A survey drone carries its packed parachute, 3 kg and 8 litres, in its back, and this part holds it until a door opens. It hangs under a removable cover with an opening of 224 x 310 mm, from 50 mm behind the body's datum to 260 mm ahead of it, and a notch for the hinge, 90 mm wide, that runs 30 mm further back; the cover's inner face lies 270 mm above the wing's chord plane on the centreline and curves down to the sides. Below, a fuel tank with its top at 208 mm leaves a well of 212 x 298 mm whose floor is at 86 mm. The door lands flush in the opening, hinges at its rear edge on a 4 mm pin and opens through 180 degrees; a servo of 42 x 20 x 38 mm, with M3 holes 32 x 26 mm apart, latches its front edge. The riser's pull goes elsewhere. We need 40 a year.

Tub, door seat, hinge and latch mount must agree with each other and with a curved cover. Printed in PA12 they are one piece, with no tool to pay for.

The tub is 204 x 290 mm outside, which leaves 4 mm to the tank's well all round and below. With 2 mm walls it holds 200 x 286 mm by about 170 mm of mean depth, or 9.7 litres, so the 8-litre pack goes in with room for its riser.

A 3 mm flange follows the cover's curve. It reaches 12 mm outside the opening for the bond and 12 mm inside it, where the door lands.

The hinge knuckle stands above the back, so the door can swing right over onto a rest behind it. The servo is screwed outside the front wall, where it cannot snag the canopy. Four round screw heads and its tongue do stand inside: the tongue reaches 13 mm in through a slot near the top of that wall, and sweeps sideways as it lets go. An 8-litre pack laid level is 140 mm deep and ends 24 mm below the slot; riser and loose cloth must be stowed clear of it.

CAD program (build123d, mm):

```python
"""Parachute tub."""

import math
from functools import cache
from build123d import *

SEAM = 0.09  # half the bond line between an upper and a lower skin
BOND = 0.1  # bond line round ribs, frames and coamings
APEX_Y, SWEEP = 330, 0.28  # leading edge on the centreline, and its run aft per mm of span
APEX_CHORD, TAPER = 592, 0.09
THICK, CAMBER = 0.125, 0.015  # shares of the chord
TAIL, TAIL_BEVEL = 0.8, 15  # half height of the trailing edge, and the angle at which each skin runs out on the parting
KINK_X, KINK_RUN = 920, 0.25  # inboard of here the trailing edge runs slightly aft toward the root
ROOT_X = 620
BLEND = ((120, 520, 150), (170, 400, 100), (230, 275, 55), (300, 160, 25), (380, 72, 8), (480, 18, 1), (590, 0, 0), (620, 0, 0))
FAIRING = ((-640, 8, 0), (-500, 12, 0), (-300, 16, 0), (300, 16, 0), (500, 13, 0), (600, 8, 0), (660, 5, 2.5))  # root fillet: y, leg, how far it has sunk away
BODY = ((-700, 150, 250, 60), (-560, 168, 260, 116), (-400, 183, 267, 168), (-200, 190, 270, 190), (200, 190, 270, 190), (450, 184, 252, 160), (700, 165, 205, 84), (960, 125, 135, 52))
FULL = {1: 0.45, -1: 0.8}  # back and belly: 0 is an ellipse, 1 a rectangle
LATCH_SERVO = (42, 20, 38, 11, 6.5)
OUTPUT_ROOT = 4
CHUTE_BAY = (-50, 260, 224)
CHUTE_FLOOR_Z = 90
CORNER = 14
LANDING = 12
COAMING = 3
BAY_WALL = 2
DOOR_AXIS = (6, 10.5)
KNUCKLE_R = 5
KNUCKLE_HALF = 26
DOOR_PIN_D = 4
HINGE_BLOCK = (84, 28)
TONGUE_PLATE = 3
TONGUE_DEEP = 12
SERVO_PAD = 2
METRIC = {3: (0.5, 3.4, 5.5, 5.7, 1.65, 2.5, 5.5, 2.4, 4), 4: (0.7, 4.5, 7, 7.6, 2.2, 3, 7, 3.2, 5), 5: (0.8, 5.5, 8.5, 9.5, 2.75, 4, 8, 4.7, 6.2), 6: (1, 6.6, 10, 10.5, 3.3, 5, 10, 5.2, 7)}
CLEAR = {d: row[1] for d, row in METRIC.items()}
X, Y, Z = Vector(1, 0, 0), Vector(0, 1, 0), Vector(0, 0, 1)


@cache
def fair(rows, s):
    """The rows' values at s, on smooth curves that never overshoot them and run on straight past the ends."""
    k = min(max(sum(row[0] <= s for row in rows) - 1, 0), len(rows) - 2)
    step = rows[k + 1][0] - rows[k][0]
    t = min(max((s - rows[k][0]) / step, 0), 1)
    past = s - rows[k][0] - t * step
    values = []
    for i in range(1, len(rows[0])):
        rates = [(b[i] - a[i]) / (b[0] - a[0]) for a, b in zip(rows, rows[1:])]
        slopes = [rates[0], *(2 * p * q / (p + q) if p * q > 0 else 0 for p, q in zip(rates, rates[1:])), rates[-1]]
        a, b, p, q = rows[k][i], rows[k + 1][i], slopes[k], slopes[k + 1]
        values.append((1 + 2 * t) * (1 - t) ** 2 * a + t * (1 - t) ** 2 * step * p + t * t * (3 - 2 * t) * b + t * t * (t - 1) * step * q + past * (p if past < 0 else q))
    return values


def spread(start, end, count):
    return [start + (end - start) * k / (count - 1) for k in range(count)]


def squircle(angle, full):
    """A point of the unit outline between a circle (full 0) and a square (full 1)."""
    r = math.sqrt(2 / (1 + math.sqrt(1 - full * math.sin(2 * angle) ** 2)))
    return r * math.cos(angle), r * math.sin(angle)


def aerofoil(side, t, chord, thick, camber):
    """Height of the upper (side 1) or lower (side -1) surface at t squared of the chord: NACA thickness on a reflexed mean line."""
    u = t * t
    half = 5 * thick * (0.2969 * t - 0.126 * u - 0.3516 * u**2 + 0.2843 * u**3 - 0.1036 * u**4)
    return chord * (side * half + camber * u * (1 - u) * (0.8 - u) / 0.105) + side * (SEAM + TAIL * u)


def wing(side, x, t):
    """The inner face of the right wing's skin."""
    lead, trail = fair(BLEND, min(x, ROOT_X))
    chord = APEX_CHORD - TAPER * x + lead
    stretch = (trail + KINK_RUN * max(KINK_X - x, 0)) * (max(t * t - 0.35, 0) / 0.65) ** 2
    return Vector(x, APEX_Y - SWEEP * x + lead - chord * t * t - stretch, aerofoil(side, t, chord, THICK, CAMBER))


def hull(side, y, t):
    """The inner face of the body's shell; t runs from its left side to its right."""
    half, back, belly = fair(BODY, y)
    across, high = squircle(math.pi * (1 - t), FULL[side])
    return Vector(half * across, y, side * (SEAM + high * (back if side > 0 else belly)))


def wing_share(x, y):
    low, high = 0, 1
    for _ in range(24):
        t = (low + high) / 2
        low, high = (t, high) if wing(1, x, t).Y > y else (low, t)
    return t


def wing_height(side, x, y):
    return wing(side, abs(x), wing_share(abs(x), y)).Z


def hull_height(side, x, y):
    half, back, belly = fair(BODY, y)
    across = min(abs(x) / half, 1) ** 2
    return side * (SEAM + (back if side > 0 else belly) * math.sqrt((1 - across) / (1 - FULL[side] * across)))


def stub_height(side, x, y):
    tail = wing(side, x, 1)
    return wing_height(side, x, y) if y > tail.Y else tail.Z - side * (tail.Y - y) * math.tan(math.radians(TAIL_BEVEL))


@cache
def root_corner(side, y, rise):
    """The point of the body's side at y that lies this far beyond the stub's skin."""
    low, high = BLEND[0][0], fair(BODY, y)[0]
    for _ in range(30):
        x = (low + high) / 2
        low, high = (x, high) if side * (hull_height(side, x, y) - stub_height(side, x, y)) > rise else (low, x)
    return Vector(x, y, stub_height(side, x, y) + side * rise)


def fairing(side, y, t):
    """The inner face of the fillet between body and stub; it dips into both at its ends."""
    leg, sunk = fair(FAIRING, y)
    corner, up = root_corner(side, y, 0), root_corner(side, y, leg)
    out = Vector(corner.X + leg, y, stub_height(side, corner.X + leg, y))
    t = 1.4 * t - 0.2
    return up * (1 - t) + out * t + (corner * 2 - up - out) * (0.6 * t * (1 - t)) - Vector(sunk, 0, side * sunk)


def outward(surface, side, s, t):
    return (surface(side, s, t + 1e-4) - surface(side, s, t - 1e-4)).cross(surface(side, s + 0.01, t) - surface(side, s - 0.01, t)).normalized() * side


def line_of(surface, side, s, out=0, start=0, end=1, count=25):
    """Points of the section at s, standing out from the surface by that much."""
    across = Y if surface in (hull, fairing) else X
    points = []
    for t in spread(start, end, count):
        normal = outward(surface, side, s, t) if out else Z
        flat = normal - across * normal.dot(across)
        point = surface(side, s, t) + flat * (out / flat.dot(flat))
        points.append(Vector(point.X, point.Y, side * SEAM) if (t == 0 and surface is not fairing) or (t == 1 and surface is hull) else point)
    return points


def curve(points):
    return Edge.make_spline(points, parameters=list(range(len(points))))


def lines(*points):
    return [Edge.make_line(a, b) for a, b in zip(points, points[1:])]


def layer(surface, side, stations, start, end, low, high):
    """A patch of a surface, between two distances from it."""
    sections = []
    for s in stations:
        inner, outer = (line_of(surface, side, s, out, start, end, 21) for out in (low, high))
        sections.append(Wire([curve(outer), *lines(outer[-1], inner[-1]), curve(inner), *lines(inner[0], outer[0])]))
    return Solid.make_loft(sections, ruled=len(sections) == 2)


def rounded(width, length, radius, place=Location()):
    with BuildSketch() as outline:
        with Locations(place):
            RectangleRounded(width, length, radius)
    return outline.sketch


def prism(outline, depth=400):
    return Solid.extrude(outline.face().moved(Pos(0, 0, -depth)), Z * 2 * depth)


def at(point, way=Z):
    return Plane(Vector(point), z_dir=Vector(way)).location


ALONG_X = Plane.YZ.location  # a piece's z along x


def opening(bay, grow=0):
    rear, front, width = bay
    return rounded(width + 2 * grow, front - rear + 2 * grow, max(CORNER + grow, 4), Pos(0, (rear + front) / 2))


def bay_ends(side, bay):
    """A bay's latched edge, its hinged edge, and the way from one to the other. The upper door is hinged aft, so that the airstream helps it open."""
    return (bay[1], bay[0], -1) if side > 0 else (bay[0], bay[1], 1)


def servo_holes(size):
    """Tapped holes in both broad faces: along the case, and down from its output face."""
    length, _, height, offset, _ = size
    return [(x, z) for x in (offset - 5, offset - length + 5) for z in (-6, 6 - height)]


def bay_layer(side, bay):
    """Gives patches of the body's skin round a bay."""
    return lambda low, high: layer(hull, side, spread(bay[0] - 50, bay[1] + 50, 24), 0.19, 0.81, low, high)


def door_axis(side, bay):
    _, hinged, way = bay_ends(side, bay)
    return Vector(0, hinged + way * DOOR_AXIS[0], hull_height(side, 0, hinged) + side * DOOR_AXIS[1])


def latch_place(side, bay):
    """The latch servo's output face; its z points out of the body."""
    latched, _, way = bay_ends(side, bay)
    z = hull_height(side, 0, latched) - side * (TONGUE_DEEP + OUTPUT_ROOT)
    return Plane((0, latched + way * (LANDING - BAY_WALL - SERVO_PAD - LATCH_SERVO[1] / 2), z), X * way, Z * side).location


def latch_screws(side, bay):
    inward = Y * bay_ends(side, bay)[2]
    return [at((latch_place(side, bay) * Pos(x, 0, z)).position + inward * (LATCH_SERVO[1] / 2 + SERVO_PAD + BAY_WALL), inward) for x, z in servo_holes(LATCH_SERVO)]


def tongue_way(side, bay):
    """The room that the tongue swings through."""
    with BuildPart() as room:
        with Locations(latch_place(side, bay) * Pos(9, side * 15, OUTPUT_ROOT + TONGUE_PLATE / 2)):
            Box(42, 12, TONGUE_PLATE + 2)
    return room.part


def latch_pad(side, bay, thick):
    """What the latch servo's case lies on."""
    length, case, height, offset, _ = LATCH_SERVO
    with BuildPart() as pad:
        with Locations(latch_place(side, bay) * Pos(offset - length / 2, side * (case + thick) / 2, -height / 2)):
            Box(length, thick, height)
    return pad.part


def bay_frame(side, bay, inner_z, floor):
    """The walls of a bay, with the flange that its door lands on and the fixed half of the hinge."""
    patch, axis = bay_layer(side, bay), door_axis(side, bay)
    _, hinged, way = bay_ends(side, bay)
    with BuildPart() as walls:
        extrude(opening(bay, BAY_WALL - LANDING).moved(Pos(0, 0, inner_z)), amount=abs(hull_height(side, 0, 0) - inner_z) + 5, dir=Z * side)
        add(patch(-1, 50), mode=Mode.SUBTRACT)
    with BuildSketch() as flange:
        add(opening(bay, LANDING))
        add(rounded(HINGE_BLOCK[0] + 24, 2 * HINGE_BLOCK[1] + 24, 8, Pos(0, hinged)))
    with BuildPart() as block:
        with Locations((0, hinged + way * HINGE_BLOCK[1] / 2, axis.Z - side * (KNUCKLE_R + 0.4 + 10))):
            Box(*HINGE_BLOCK, 20)
        add(patch(-40, -1), mode=Mode.SUBTRACT)
    with BuildPart() as frame:
        add(patch(-BOND - COAMING, -BOND))
        add(prism(flange.sketch), mode=Mode.INTERSECT)
        add([walls.part, block.part])
        extrude(opening(bay, -LANDING).moved(Pos(0, 0, inner_z + side * (BAY_WALL if floor else -1))), amount=260, dir=Z * side, mode=Mode.SUBTRACT)
        with Locations(axis + Y * way * 15 - Z * side * (KNUCKLE_R + 1)):  # the open door rests here
            Box(HINGE_BLOCK[0], 13, 2)
        with Locations(axis - Z * side * 3):
            Box(2 * KNUCKLE_HALF, 2 * KNUCKLE_R, 6)
        with Locations(Pos(axis) * ALONG_X):
            Cylinder(KNUCKLE_R, 2 * KNUCKLE_HALF)
            Cylinder(DOOR_PIN_D / 2 + BOND / 2, 2 * KNUCKLE_HALF, mode=Mode.SUBTRACT)
    return frame.part


with BuildPart() as tub:
    add([bay_frame(1, CHUTE_BAY, CHUTE_FLOOR_Z, True), latch_pad(1, CHUTE_BAY, SERVO_PAD + 1)])
    add(tongue_way(1, CHUTE_BAY), mode=Mode.SUBTRACT)
    with Locations(*latch_screws(1, CHUTE_BAY)):
        Cylinder(CLEAR[3] / 2, 12, mode=Mode.SUBTRACT)

result = tub.part
```
